Design the lower skin of a firefighting drone's body, 50 a year, to keep spray and dust off the frame and batteries; the frame carries the flight loads. All sizes are in mm from the rotor centre, nose forward. It meets the upper skin at z = -20. Three 50 mm arm spars leave at z = 0, at 60, 180 and 300 degrees, through end walls 312 out; a separate nose closes the bow at x = 232, and the frame runs on into it to x = 316. Inside, a battery tray reaches x = ±202, y = ±114 and, with its sockets, z = -143. Four posts at (±65, ±84) pass down through the floor at z = -186, where hands must also reach the wiring. A belly cover is screwed on below at (-160, ±71), (-35, ±103), (35, ±103) and (166, ±79). Screws come up 286 out along each arm, 24.5 to either side, through blocks bonded inside the skin that their heads bear on, and a lock pin at (-292, 0). A camera 43 wide sits in a pocket in the floor's rear edge, and its leads enter at (-234, 0); two sensors lie on flats at the rear corners, with 12 mm necks that enter at (-242, ±86, -158).

Fifty large, thin skins a year don't pay for an injection mould, so I vacuum-form this one from flame-rated PC-ABS, with a 1.6 mm wall. Forming decides the shape: the body is widest at the seam, the end walls have 1.2 degrees of draft, and outer edges are rounded to 5 mm and the floor's to 6.

The openings are routed afterwards. A hatch 370 × 194 mm lets the posts through and gives access to the wiring. The bow is open behind the nose. Each spar's 51 mm way cuts only 5.5 mm below the seam. Then I drill six 9 mm holes, through which the frame screws' heads pass, eight of 3.4 for the belly cover, one of 17 round the lock pin, one of 14 for the camera's leads and two of 12.2 for the sensors' necks. The rim stops 0.09 mm short of the seam plane, which leaves the joint its gap.

The part in build123d (millimetres):

```python
"""Lower shell."""

import functools
import math
from build123d import *

DIAGONAL = 1650
ARM_ANGLES = (60, 180, 300)
WALL, DECK_Z, HULL_Z, NOSE_X = 1.6, 42, -186, 232
SEAM_Z, SEAM_GAP, DRAFT, TRIM = -20, 0.18, 1.2, 4  # the shells part at their widest line; their lofts run past the drafted end walls
EDGE_R, FLOOR_R, CREASE_R, DISH = 5, 6, 6, 35  # a formed skin's edges and creases are round, and the sides of its shallow steps slope so many degrees
BACK = [  # x, then y and z of the shoulder's lower edge, y of the chine, y and z of the deck's edge
    (-332, 118, -53, 128, 42, 38), (-298, 141, -61, 149, 52, 38), (-255, 150, -69, 158, 78, 38), (-210, 157, -77, 165, 118, 42), (-140, 166, -88, 172, 128, 42),
    (-20, 170, -104, 176, 130, 42), (60, 166, -108, 174, 130, 42), (160, 150, -108, 161, 126, 42), (NOSE_X + 7 * TRIM, 120, -108, 134, 101, 42)]
BACK_RADII, BACK_STATIONS = (10, 20, 12), 25
HULL = ((HULL_Z, [(NOSE_X + 4 * TRIM, 94, 11), (160, 119, 60), (-110, 124, 200), (-222, 114, 11), (-260, 57, 11)]),
        (-40, [(NOSE_X + 4 * TRIM, 129, 11), (160, 144, 60), (-130, 150, 200), (-228, 120, 11), (-263.5, 69, 11)]))
STUB_END = 312
TAIL_NOTCH = [(-335, 154, 2), (-STUB_END, 84, 40)]  # the back is cut away round the tail arm
ROOT, ROOT_RADII = (52, -60, 80, 46, 38), (22, 24, 22)
STUB = [(80, 80, -88, 128, 84, 32), (120, 76, -86, 122, 78, 34), (170, 64, -77, 98, 58, 36), (230, 56, -68, 85, 49, 38), (STUB_END + TRIM, *ROOT)]
CHEEK = ((-134, [(183, 90, 8), (173, 143, 12), (40, 153, 12), (14, 90, 8)]), (-26, [(187, 90, 8), (165, 252, 12), (72, 238, 12), (8, 90, 8)]))
SCOOP, SCOOP_AT, SCOOP_LEAN = [(-48, 0, 4), (-44, 75, 4), (-143, 75, 4), (-141, 14, 4), (-124, 0, 4)], (158.5, -8), 33  # x, and up its floor; y and z of its lower edge
FLANK_STEP, FLANK_STEP_AT, FLANK_STEP_TURN = (30, 40), (168, 117.5, -153), -10  # length and height; the middle of its upper edge; how its floor is turned in plan
DIMPLES, DIMPLE = [(-181, 146, -88.8), (-126, 151, -97), (-41, 153, -109)], (17, 9, 7.5)  # under the shoulder: their middles; length, radius, and slope toward the nose
FACET_STEP, FACET_TILT = [(10, -7, 4), (10, 95, 4), (-92, 95, 4), (-92, 54, 4)], 1.2  # a tail sensor's flat is sunk behind a slanted edge, and runs out toward the floor
LOCK_WELL, LOCK_GAP = (18, -13.5, 8), 1  # half length, floor, corner radius; open upward
NOSE_PORT, SPAR_WAY = [(56, -174, 8), (94, -150, 8), (124, SEAM_Z + 1, 8), (94, 34, 8)], 51
HATCH = [(190, 45, 12), (138, 95, 20), (-100, 97, 20), (-180, 45, 12)]  # in the hull's floor
BELLY_SCREWS = [(x, s * y) for x, y in ((-160, 71), (-35, 103), (35, 103), (166, 79)) for s in (1, -1)]
HULL_SCREWS = [(286, 24.5), (286, -24.5)]
HULL_WAY = 9
TAIL_EYE_Z = -158
TAIL_EYE_NECK = 12
KEEL_POCKET, KEEL_POCKET_W = [(-290, -210, 10), (-219, -210, 10), (-220, -172.6, 10), (-248, -147.4, 14), (-249, -112, 10), (-290, -112, 10)], 56  # x, z, radius
KEEL_PORT = (-234, 14)
SOCKET_W = 60
LOCK_D = 8
LOCK_UP_R = 292
LOCK_SIDE_R = 281
ARM_LOCK_GRIP = 90
LOCK_SEAL = (LOCK_D, 15, 1.5)  # foam under an arm pin's collar: bore, outside, thickness
UP, DOWN = (Align.CENTER, Align.CENTER, Align.MIN), (Align.CENTER, Align.CENTER, Align.MAX)
FLIP, SLOPE = Rot(180, 0, 0), math.tan(math.radians(DRAFT))


def bends(spots, radii):
    """Start, middle and end of the arc that rounds each inner corner of a run of points."""
    arcs = []
    for before, spot, after, radius in zip(spots, spots[1:], spots[2:], radii):
        back, on = (before - spot).normalized(), (after - spot).normalized()
        half = math.radians(back.get_angle(on)) / 2
        leg, rise = radius / math.tan(half), radius / math.sin(half) - radius
        arcs.append((spot + back * leg, spot + (back + on).normalized() * rise, spot + on * leg))
    return arcs


def rounded(corners, plane=Plane.XY):
    """A closed outline on plane through corners (u, v, radius)."""
    spots = [plane.from_local_coords((u, v)) for u, v, _ in corners]
    arcs = bends([spots[-1], *spots, spots[0]], [r for _, _, r in corners])
    return Wire([edge for arc, after in zip(arcs, arcs[1:] + arcs[:1]) for edge in (Edge.make_three_point_arc(*arc), Edge.make_line(arc[2], after[0]))])


def both_sides(half):
    """A section from the corners of one side, listed from the bottom up."""
    return [*half, *((-u, v, r) for u, v, r in reversed(half))]


def plan(half):
    """A plan from the corners of the port side, listed from the nose aft."""
    return [*half, *((x, -y, r) for x, y, r in reversed(half))]


def inset(corners, wall, lean=None):
    """Anticlockwise corners moved inward by wall; with lean, the side that ends at each corner by so many walls."""
    out, lean = [], lean or [1] * len(corners)
    for before, (u, v, r), after, p, q in zip(corners[-1:] + corners, corners, corners[1:] + corners[:1], lean, lean[1:] + lean[:1]):
        a, b = Vector(u - before[0], v - before[1]).normalized(), Vector(after[0] - u, after[1] - v).normalized()
        spot = Vector(u, v) + Vector(-a.Y - b.Y, a.X + b.X) * (p * wall / (1 + a.dot(b))) + (a * ((p - q) * wall / a.cross(b).Z) if p != q else Vector())
        out.append((spot.X, spot.Y, max(r - wall, 1)))
    return out


def eased(rows, count):
    """count rows at even steps of their first number, on curves through the given ones that never overshoot."""
    rates = [[(v - u) / (b[0] - a[0]) for u, v in zip(a, b)] for a, b in zip(rows, rows[1:])]
    slopes = [rates[0], *([2 * p * q / (p + q) if p * q > 0 else 0 for p, q in zip(a, b)] for a, b in zip(rates, rates[1:])), rates[-1]]
    out = []
    for i in range(count):
        s = rows[0][0] + (rows[-1][0] - rows[0][0]) * i / (count - 1)
        k = min(sum(row[0] <= s for row in rows), len(rows) - 1) - 1
        h = rows[k + 1][0] - rows[k][0]
        t = (s - rows[k][0]) / h
        out.append([(1 + 2 * t) * (1 - t) ** 2 * a + t * (1 - t) ** 2 * h * p + t * t * (3 - 2 * t) * b + t * t * (t - 1) * h * q
                    for a, b, p, q in zip(rows[k], rows[k + 1], slopes[k], slopes[k + 1])])
    return out


def section(sizes, radii):
    return both_sides(list(zip(sizes[0::2], sizes[1::2], radii)))


def crowned(sizes, radius, level):
    """A flank's sizes with its chine's height put in, such that the rounded chine is widest at level."""
    low_y, low_z, y, top_y, top_z = sizes
    z = level
    for _ in range(6):
        above, below = math.atan2(y - top_y, top_z - z), math.atan2(y - low_y, z - low_z)
        z = level + radius * math.sin((above - below) / 2) / math.cos((above + below) / 2)
    return low_y, low_z, y, z, top_y, top_z


def leans(levels):
    """For each side of each level (place, corners) of a loft: how many walls it must move in, to leave one wall square to its slope."""
    def between(low, high):
        moves = [Vector(b[:2]) - Vector(a[:2]) for a, b in zip(low[1], high[1])]
        sides = [(Vector(b[:2]) - Vector(a[:2])).normalized() for a, b in zip(low[1][-1:] + low[1], low[1])]
        return [math.hypot(1, side.cross(a + b).Z / 2 / (high[0] - low[0])) for side, a, b in zip(sides, moves[-1:] + moves, moves)]
    spans = [between(*pair) for pair in zip(levels, levels[1:])]
    return [[(p + q) / 2 for p, q in zip(below, above)] for below, above in zip(spans[:1] + spans, spans + spans[-1:])]


def faceted(rows, radii, count, wall=0, ends=(0, 0), seam=None):
    """A solid along X through rows (x, then y and z of each corner from the bottom up). With wall: its room, whose ends move in by so many walls. With seam: formed from sheet, and widest there."""
    rows = [row if seam is None else [row[0], *crowned(row[1:], radii[1], seam)] for row in eased(rows, count)]
    rows[0][0] += wall * ends[0]
    rows[-1][0] -= wall * ends[1]
    levels = [(row[0], section(row[1:], radii)) for row in rows]
    return Solid.make_loft([rounded(inset(corners, wall, seam and lean), Plane.YZ.offset(x)) for (x, corners), lean in zip(levels, leans(levels))])


def shortened(levels, wall, ends):
    """Levels (z, corners) whose first and last move in by so many walls."""
    def moved(level, toward, by):
        share = by / abs(toward[0] - level[0])
        return level[0] + share * (toward[0] - level[0]), [[u + share * (v - u) for u, v in zip(a, b)] for a, b in zip(level[1], toward[1])]
    return [moved(*levels[:2], wall * ends[0]), *levels[1:-1], moved(*levels[:-3:-1], wall * ends[1])]


def stacked(levels, wall=0, ends=(1, 1)):
    """A ruled solid through levels (z, anticlockwise corners), from the bottom up; wall and ends as for faceted."""
    return Solid.make_loft([rounded(inset(corners, wall), Plane.XY.offset(z)) for z, corners in shortened(levels, wall, ends)], ruled=True)


def leaning(levels, wall):
    """As stacked, for sides that lean far."""
    levels = shortened(levels, wall, (1, 1))
    return Solid.make_loft([rounded(inset(corners, wall, lean), Plane.XY.offset(z)) for (z, corners), lean in zip(levels, leans(levels))], ruled=True)


def rod(start, way, d, length):
    return Solid.make_cylinder(d / 2, length, Plane(start, z_dir=way))


def capsule(length, radius):
    with BuildPart() as pill:
        with BuildSketch(Plane.XZ):
            SlotCenterToCenter(length, 2 * radius, rotation=90)
            split(bisect_by=Plane.YZ, keep=Keep.BOTTOM)
        revolve(axis=Axis.Z)
    return pill.part


def oblong(x0, x1, y0, y1, radius):
    return [(x1, y1, radius), (x0, y1, radius), (x0, y0, radius), (x1, y0, radius)]


def polar(radius, angle):
    return radius * math.cos(math.radians(angle)), radius * math.sin(math.radians(angle))


def spun(spot, angle):
    """A point in plan, turned about the origin."""
    c, s = polar(1, angle)
    return spot[0] * c - spot[1] * s, spot[0] * s + spot[1] * c


PORT_ARM = Rot(0, 0, ARM_ANGLES[0])
SIDE_LOCK_Y = ARM_LOCK_GRIP - SOCKET_W / 2  # the seat of a front arm's lock pin
HULL_UNDER = -62  # about where the skin lies under the arm sockets
HULL_BOSSES = [spun(spot, angle) for angle in ARM_ANGLES for spot in HULL_SCREWS]
REACH = DIAGONAL / 2  # a block of this size holds the whole fuselage


def tail_facet(side):
    """The flat between the flank and the rear wall, from its lower front corner: z outward, x down."""
    (low, (*_, a, b)), (high, (*_, c, _)) = HULL
    a, b, c = (Vector(x, side * y, z) for (x, y, _), z in ((a, low), (b, low), (c, high)))
    normal = (b - a).cross(c - a).normalized() * side
    return Plane(a, x_dir=-normal.cross(b - a).normalized() * side, z_dir=normal)


def facet_floor(side):
    return Plane(tail_facet(side).location * Pos(-FLOOR_R, 0, 0) * Rot(0, -FACET_TILT, 0))


FACET_W = (Vector(HULL[0][1][-1][:2]) - Vector(HULL[0][1][-2][:2])).length
TAIL_EYES = [facet_floor(side).location * Pos(HULL_Z - TAIL_EYE_Z + FLOOR_R, side * FACET_W / 2, 0) for side in (1, -1)]


def dish(corners, floor, wall, height):
    """What is cut away for a shallow step with sloping sides, from anticlockwise corners on its floor."""
    edge, flare = wall * math.tan(math.radians(DISH / 2)), height / math.tan(math.radians(DISH))
    cut = Solid.make_loft([rounded(inset(corners, -edge - grow), Plane.XY.offset(rise - wall)) for grow, rise in ((0, 0), (flare, height))], ruled=True)
    return floor.location * round_ended(cut, 0, CREASE_R + wall)


def dishes(wall):
    """On the port side: the scoop between tail and front arm, the step in the flank, the tail sensor's flat, and the dimples under the shoulder."""
    length, height = FLANK_STEP
    scoop = Plane((0, *SCOOP_AT), x_dir=(-1, 0, 0), z_dir=(0, *polar(1, SCOOP_LEAN)))
    flank = Plane(Pos(*FLANK_STEP_AT) * Rot(0, 0, FLANK_STEP_TURN) * Rot(-90 - DRAFT, 0, 0))
    return [dish([(-x, up, r) for x, up, r in reversed(SCOOP)], scoop, wall, 20), dish(oblong(-length / 2, length / 2, 0, height, 4), flank, wall, 12), dish(FACET_STEP, facet_floor(1), wall, 5),
            *(Pos(*spot) * Rot(0, 90 + DIMPLE[2], 0) * capsule(DIMPLE[0], DIMPLE[1] + wall) for spot in DIMPLES)]


def end_walls(wall):
    """The bow, the stubs' ends and the tail's notch, drafted both ways from the seam."""
    c, s = polar(1, ARM_ANGLES[0])
    corners = plan([(NOSE_X, (STUB_END - NOSE_X * c) / s, 2), (*spun((STUB_END, 100), ARM_ANGLES[0]), 2), *TAIL_NOTCH])
    return Solid.make_loft([rounded(inset(corners, wall + abs(z - SEAM_Z) * SLOPE), Plane.XY.offset(z)) for z in (HULL_Z - 10, SEAM_Z, DECK_Z + 10)], ruled=True)


def round_ended(solid, end, radius):
    """With the edges of its lowest (0) or highest (-1) face rounded."""
    return solid.fillet(radius, solid.edges().group_by(Axis.Z)[end])


def hull(wall):
    """With the keel camera's pocket in its rear corner."""
    side = rounded(inset(KEEL_POCKET, -wall), Plane.XZ)
    pocket = Solid.make_loft([Pos(0, s * (KEEL_POCKET_W / 2 + wall), HULL_Z) * Rot(s * DRAFT, 0, 0) * Pos(0, 0, -HULL_Z) * side for s in (1, -1)], ruled=True)
    with BuildPart() as tub:
        add(stacked([(z, plan(half)) for z, half in HULL], wall))
        add(pocket.fillet(EDGE_R + wall, [edge for edge in pocket.edges() if (edge @ 0).Y * (edge @ 1).Y > 0]), mode=Mode.SUBTRACT)
        fillet([*tub.edges(Select.NEW), *tub.edges().group_by(Axis.Z)[0]], FLOOR_R - wall)
    return tub.part


@functools.cache
def port_side(wall, waist=False):
    """The fuselage's port half as one solid, or with wall the room inside it; with waist, only what shapes its seam."""
    half, floor, corner = LOCK_WELL
    well = [(z, oblong(LOCK_SIDE_R - half - z * SLOPE, LOCK_SIDE_R + half + z * SLOPE, -110, LOCK_GAP - SIDE_LOCK_Y + z * SLOPE, corner)) for z in (floor, DECK_Z + 4)]
    edge, crease, stub = EDGE_R - wall, CREASE_R + wall, PORT_ARM * faceted(STUB, ROOT_RADII, 8, wall, seam=SEAM_Z)
    with BuildPart() as body:
        add(faceted(BACK, BACK_RADII, BACK_STATIONS, wall, seam=SEAM_Z))
        for limb in [stub] if waist else (hull(wall), stub, round_ended(leaning(CHEEK, wall), 0, edge)):
            add(limb)
            fillet(body.edges(Select.NEW), crease)
        add(end_walls(wall), mode=Mode.INTERSECT)
        fillet(body.edges(Select.NEW), edge)
        add(PORT_ARM * round_ended(stacked(well, -wall), 0, EDGE_R + wall), mode=Mode.SUBTRACT)
        fillet(body.edges(Select.NEW), edge)
        add(dishes(wall)[0] if waist else dishes(wall), mode=Mode.SUBTRACT)
        Box(REACH, REACH, REACH, align=(Align.CENTER, Align.MIN, Align.CENTER), mode=Mode.INTERSECT)
    return body.part


def end_ways():
    """For the spars and the frame's bow."""
    return [*(Rot(0, 0, angle) * rod((STUB_END - 5, 0, 0), (1, 0, 0), SPAR_WAY, 8) for angle in ARM_ANGLES),
            Solid.extrude(Face(rounded(both_sides(NOSE_PORT), Plane.YZ.offset(NOSE_X - 7))), (10, 0, 0))]


@functools.cache
def port_skin():
    """As it is formed, with the ways routed out of its end walls."""
    with BuildPart() as half:
        add(port_side(0))
        add(port_side(WALL), mode=Mode.SUBTRACT)
        add(end_ways(), mode=Mode.SUBTRACT)
    return half.part


def skin(up):
    """The upper (1) or the lower (-1) shell."""
    with BuildPart() as shell:
        add(port_skin())
        with Locations((0, 0, SEAM_Z + up * SEAM_GAP / 2)):
            Box(REACH, REACH, REACH, align=UP if up > 0 else DOWN, mode=Mode.INTERSECT)
        mirror(about=Plane.XZ)
    return shell.part


def lower_holes():
    return [*((Pos(x, y, HULL_UNDER) * FLIP, HULL_WAY) for x, y in HULL_BOSSES), *((Pos(x, y, HULL_Z) * FLIP, 3.4) for x, y in BELLY_SCREWS), (Pos(-LOCK_UP_R, 0, HULL_UNDER) * FLIP, LOCK_SEAL[1] + 2),
            (Pos(KEEL_PORT[0], 0, -163) * FLIP, KEEL_PORT[1]), *((at, TAIL_EYE_NECK + 0.2) for at in TAIL_EYES)]


def drilled(holes, depth):
    return [at * rod((0, 0, depth), (0, 0, -1), d, 2 * depth) for at, d in holes]


with BuildPart() as shell:
    add(skin(-1))
    extrude(Face(rounded(plan(HATCH), Plane.XY.offset(HULL_Z - 1))), 5, dir=(0, 0, 1), mode=Mode.SUBTRACT)
    add(drilled(lower_holes(), 13), mode=Mode.SUBTRACT)

result = shell.part
```
